Two of these stiffen the legs of a router's gantry, one on each, so 60 a year. Each leg is an upright steel plate, 20 mm thick, and the part is welded to its outer face. On top it carries a horizontal cap plate, which reaches 520 mm along the leg and 160 out from that face. The bridge rests on the cap. A sheet cover begins 274 mm below the cap's underside. Cutting pushes the bridge sideways, square to the leg plate, with up to 1200 N at 170 mm above the cap's underside. Cables rise inside one of the legs and a motor cable runs down inside the other, and brackets are welded to the outer faces of both.

A 20 mm plate alone is soft against a sideways push. A channel welded to it closes a box, which is stiff and leaves the inside free for cables. I laser-cut it from 8 mm S235 and fold it twice, 520 x 160 outside and 272 high, which leaves 2 mm to the cover below.

The outer wall and the leg plate lie 166 apart between their middles. Together they give about 8.2 x 10⁷ mm⁴. Under 1200 N at a height of 442 the box bends by F·h³/3EI = 0.002 mm.

The bends have an inside radius of 10, a little more than the sheet's thickness, so the steel folds without cracking. Eight millimetres also takes welded brackets without local reinforcement.

The part in CadQuery (millimetres):

```python
"""Upright, drawn where it stands in the machine: x runs along the leg plate, y out from it, z up.

The leg plate's outer face lies on y = 840, and the cap's underside on z = 1072.
"""

import cadquery as cq

SIDE_PLATE_Y, UPRIGHT_X, UPRIGHT_Y, UPRIGHT_Z, UPRIGHT_T, UPRIGHT_BEND = (820, 840), (2460, 2980), 1000, (800, 1072), 8, 10

width = UPRIGHT_X[1] - UPRIGHT_X[0]
depth = UPRIGHT_Y - SIDE_PLATE_Y[1]
height = UPRIGHT_Z[1] - UPRIGHT_Z[0]

inside = (
    cq.Workplane("XY", origin=(UPRIGHT_X[0] + UPRIGHT_T, SIDE_PLATE_Y[1], UPRIGHT_Z[0]))
    .box(width - 2 * UPRIGHT_T, depth - UPRIGHT_T, height, centered=False)
    .edges("|Z and >Y")
    .fillet(UPRIGHT_BEND)
)

channel = (
    cq.Workplane("XY", origin=(UPRIGHT_X[0], SIDE_PLATE_Y[1], UPRIGHT_Z[0]))
    .box(width, depth, height, centered=False)
    .edges("|Z and >Y")
    .fillet(UPRIGHT_BEND + UPRIGHT_T)
    .cut(inside)
)

result = channel
```
